A track wheel on a small snow vehicle is built from two halves, and this one, next to the hull, drives the track's inner edge. The track has link ends of 3.5 mm radius and pins alternately 7.4 and 13 mm apart, six pairs to a turn, and the wheel pushes on the short links, whose waist has an 8 mm radius. From this half's hull-side face, the other half begins at 14 mm, with pilot holes for four 2.2 mm tapping screws at 8.5 mm radius, the first at a tooth, a 2.6 mm round hole at 8.2 mm radius, 135° on, and a radial slot opposite, both 2.4 mm deep. A fixed 11 mm spindle passes through the middle, and its screw heads, on a 17 mm circle, reach 0.15 mm past the face. Half of a 0.6 N m stall torque crosses the joint, melt water must run out, and 40 are made a year.

With the toothed disc on the print bed, the teeth lie in the layers and the drum grows up from it, so I print it that way in PETG. The recess for the screw heads then opens downward, and the whole drum stands on its roof, a ring 5.1 mm wide with a free inner edge. The recess is therefore printed with support, which is picked out from the open side before the screws go in. The disc is 5.5 mm thick. Its six teeth are 5.6 mm wide, and the seats between them give the links 0.2 mm of play.

Torque crosses the joint on two 2.4 mm pegs, not on the screws: 0.3 N m over 16.4 mm is 18 N a peg, or 4 MPa of shear. One peg locates in the round hole; the other only sets the angle, so a small error in their distance does not matter. The screws pass through 2.7 mm holes and just clamp.

A recess 2.8 mm deep hides their heads, about 0.8 mm clear of the spindle's. The 12 mm bore leaves 0.5 mm round the spindle, and a 4 mm slot in the drum lets melt out.

The model, in CadQuery:

```python
"""Sprocket inner half."""

import math
import cadquery as cq

LEAD_IN = 0.4
PLAY = 0.2
PAD_PITCH, CONNECTOR_PITCH = 13, 7.4
LINK_R = 3.5
WAIST_R = 8
TEETH = 6
PITCH_R = math.sqrt(PAD_PITCH**2 + CONNECTOR_PITCH**2 + 2 * PAD_PITCH * CONNECTOR_PITCH * math.cos(math.pi / TEETH)) / (2 * math.sin(math.pi / TEETH))
TIP_R = 22.3
DISC_T = 5.5
DISC_CHAMFER = 0.8
FLANK_CHAMFER = 1.2
DRUM_D = 21.5
SEAM = 14
RECESS_D = 22.2
RECESS_DEPTH = 2.8
BOLT_R = 8.5
BOLT_CLEAR = 2.7
DOWEL_D, DOWEL_L, DOWEL_R, DOWEL_ANGLE = 2.4, 2, 8.2, 135  # two pegs: one locates the halves in a hole, the other clocks them in a radial slot
DRUM_SLOT_W, DRUM_SLOT_ANGLE, DRUM_SLOT_Z = 4, 225, 4  # melt leaves the drum here
DRUM_BORE = 12


def polar(r, angle):
    return r * math.cos(math.radians(angle)), r * math.sin(math.radians(angle))


def turned(profile):
    """Revolves a list of (radius, z) about Z."""
    return cq.Workplane("XZ").polyline(profile).close().revolve(360, (0, 0), (0, 1))


def bore(z, d, depth, mouth):
    """A flat-bottomed hole with a lead-in, up from a height."""
    return turned([(0, 0), (0, depth), (d / 2, depth), (d / 2, mouth), (d / 2 + mouth, 0)]).translate((0, 0, z))


WAIST_Y = math.sqrt((LINK_R + WAIST_R) ** 2 - (CONNECTOR_PITCH / 2) ** 2)  # the centre of a connector's waist


def toothed_disc():
    """Round-tipped teeth, with a seat for one connector between each two."""
    seat, step = LINK_R + PLAY, 360 / TEETH
    pin = cq.Vector(math.sqrt(PITCH_R**2 - (PAD_PITCH / 2) ** 2), PAD_PITCH / 2)
    half = pin.y - seat
    waist = cq.Vector(*polar(math.sqrt(PITCH_R**2 - (CONNECTOR_PITCH / 2) ** 2) - WAIST_Y, step / 2))
    inward = (waist - pin).normalized()
    root = pin + inward * seat
    middle = pin + (inward + cq.Vector(0, -1)).normalized() * seat  # halfway round the seat
    crest = waist + cq.Vector(*polar(WAIST_R - PLAY, step / 2))

    def at(x, y, tooth):
        c, s = polar(1, tooth * step)
        return x * c - y * s, x * s + y * c

    outline = cq.Workplane("XY").moveTo(root.x, -root.y)
    for k in range(TEETH):
        outline = (
            outline
            .threePointArc(at(middle.x, -middle.y, k), at(pin.x, -half, k))
            .lineTo(*at(TIP_R - half, -half, k))
            .threePointArc(at(TIP_R, 0, k), at(TIP_R - half, half, k))
            .lineTo(*at(pin.x, half, k))
            .threePointArc(at(middle.x, middle.y, k), at(root.x, root.y, k))
            .threePointArc(at(crest.x, crest.y, k), at(root.x, -root.y, k + 1))
        )
    return outline.close().extrude(DISC_T)


r = DRUM_D / 2
disc = (
    toothed_disc()
    .faces("<Z").edges().chamfer(DISC_CHAMFER)
    .faces(">Z").edges().chamfer(FLANK_CHAMFER)
)
drum = turned([(0, DISC_T), (r + DISC_CHAMFER, DISC_T), (r, DISC_T + DISC_CHAMFER), (r, SEAM - PLAY), (r - PLAY, SEAM), (0, SEAM)])
drum_slot = (
    cq.Workplane("XY")
    .box(DRUM_D, DRUM_SLOT_W, SEAM, centered=(False, True, False))
    .translate((0, 0, DRUM_SLOT_Z))
    .rotate((0, 0, 0), (0, 0, 1), DRUM_SLOT_ANGLE)
)
bolts = cq.Workplane("XY").polarArray(BOLT_R, 0, 360, 4).circle(BOLT_CLEAR / 2).extrude(SEAM)
dowels = (
    cq.Workplane("XY", origin=(0, 0, SEAM))
    .polarArray(DOWEL_R, DOWEL_ANGLE, 360, 2)
    .circle(DOWEL_D / 2)
    .extrude(DOWEL_L)
    .faces(">Z").edges().chamfer(LEAD_IN)
)

result = (
    disc.union(drum)
    .cut(bore(0, RECESS_D, RECESS_DEPTH, DISC_CHAMFER))
    .cut(bore(RECESS_DEPTH, DRUM_BORE, SEAM, PLAY))
    .cut(drum_slot)
    .cut(bolts)
    .union(dowels)
)
```
